A lock button at a car's window sill has to move a lever inside the door latch, both ways. This link joins them.

Datum: the centre of the lever's eye, on its cabin-side face, unlocked. Directions: up, forward, toward the cabin.

- Eye: 3.85 mm hole through a 3 mm lever, axis toward the cabin. In locking it moves 12.4 mm rearward and 2.4 mm down.
- Latch housing: a wall 33.5 to 35.5 mm forward, with a window from 2 mm above to 8 mm below the eye. Its sill is 2.6 mm toward the cabin.
- Button: threaded M4 × 0.7 on the link's end, which lies 207 mm up, 182 mm forward and 79 mm toward the cabin. It slides along 31 : 12.5 : 4 in those directions.
- Hand force up to 15 N.
- Water running down the link must not enter the housing.
- 200,000 a year.

The link must push as well as pull, so it is a bent wire rod of 23MnB4, 3.6 mm thick. A CNC bender forms it soft; it is then hardened and zinc plated. Every bend has a 4 mm radius, so one tool serves them all.

The lower end turns through a right angle, drops through the eye and stands 4 mm past the lever. From there the rod lies on the window's sill and runs out of the housing, falling slightly to its first outside bend, 26 mm beyond the wall. That bend is lower than the eye in both lock positions, so water drips off there. Locking draws the bend back to 13.4 mm beyond the wall, and the lowest point of its curve stays over 9 mm outside. With the bend only 16 mm beyond the wall, locking would draw that point into the window, 0.2 mm short of the wall's outer face, and the rod could let water into a locked latch. The rod then climbs to the button in short straights.

The bend lies about 48 mm off the line of force, so 15 N gives 720 Nmm, or 157 MPa.

The top 9.5 mm is shaved to 3.5 mm, close to M4's pitch diameter, and rolled to M4. Rolling raises the thread's crests from there, so no thicker stock is needed.

The model, in OpenSCAD:

```openscad
// Lock rod, unlocked. x points down, y forward and z toward the cabin; the brief's datum lies at (0.1, 43.5, 57.8).

$fn = 96;
eps = 0.01;

THROW = 32;
LOCK_AT = [23, 41.5];
ROD_ARM = [23, 191];
LOCK_Z = 54.8;
ROD_D = 3.6;
ROD_R = 4;
ROD_Z = 62.2;
ROD_THREAD = [4, 9.5, 0.7];
ROD_RUN = [[1.5, 105, ROD_Z], [-26, 106, ROD_Z], [-93, 138, 88], [-147, 194, 123], [-176, 213, 133], [-207, 225.5, 137]];  // water drips off at the first bend, which stays outside the wall when locked

function polar(r, angle, about = [0, 0]) = about + r * [cos(angle), sin(angle)];

function unit(v) = v / norm(v);

// A line through the corners, with each bend rounded to the radius.
// Each entry is a point and the direction of the line there.
function wire_path(corners, radius) =
    let (last = len(corners) - 1)
    [
        [corners[0], unit(corners[1] - corners[0])],
        for (i = [1 : last - 1])
            let (
                back = unit(corners[i - 1] - corners[i]),
                ahead = unit(corners[i + 1] - corners[i]),
                half = acos(back * ahead) / 2,
                reach = radius / tan(half),
                bend_start = corners[i] + back * reach,
                centre = corners[i] + unit(back + ahead) * radius / sin(half),
                out = unit(bend_start - centre),
                turn = 180 - 2 * half,
                steps = ceil(turn * $fn / 360)
            )
            for (s = [0 : steps])
                let (a = turn * s / steps)
                [
                    centre + radius * (out * cos(a) - back * sin(a)),
                    -back * cos(a) - out * sin(a)
                ],
        [corners[last], unit(corners[last] - corners[last - 1])]
    ];

// The part of v that is square to the direction, at unit length.
function square_to(v, direction) = unit(v - (v * direction) * direction);

// A round wire along the path; side is any vector across its start.
module wire(path, d, side = [1, 0, 0]) {
    count = len(path);
    sides = [
        for (i = 0, n = square_to(side, path[0][1]);
             i < count;
             i = i + 1, n = i < count ? square_to(n, path[i][1]) : n)
            n
    ];
    points = [
        for (i = [0 : count - 1])
            let (n = sides[i], b = cross(path[i][1], n))
            for (j = [0 : $fn - 1])
                let (a = 360 * j / $fn)
                path[i][0] + d / 2 * (n * cos(a) + b * sin(a))
    ];
    faces = [
        [for (j = [0 : $fn - 1]) j],
        for (i = [0 : count - 2], j = [0 : $fn - 1])
            let (k = (j + 1) % $fn, low = i * $fn, high = low + $fn)
            each [
                [low + j, high + j, high + k],
                [low + j, high + k, low + k]
            ],
        [for (j = [$fn - 1 : -1 : 0]) (count - 1) * $fn + j]
    ];
    polyhedron(points = points, faces = faces, convexity = 6);
}

ROD_AT = polar(ROD_ARM[0], ROD_ARM[1] - THROW / 2, LOCK_AT);
ROD_END = ROD_RUN[len(ROD_RUN) - 1];
ROD_TIP = unit(ROD_END - ROD_RUN[len(ROD_RUN) - 2]);
ROD = [
    [ROD_AT[0], ROD_AT[1], LOCK_Z - 4],
    [ROD_AT[0], ROD_AT[1], ROD_Z],
    for (i = [0 : len(ROD_RUN) - 2]) ROD_RUN[i],
    ROD_END - ROD_TIP * eps  // ends just inside the thread
];

module rod() {
    wire(wire_path(ROD, ROD_R), ROD_D);
}

module thread() {
    translate(ROD_END)
        rotate([0, acos(ROD_TIP[2]), atan2(ROD_TIP[1], ROD_TIP[0])])
            translate([0, 0, -ROD_THREAD[1]])
                cylinder(d = ROD_THREAD[0], h = ROD_THREAD[1]);
}

union() {
    rod();
    thread();
}
```
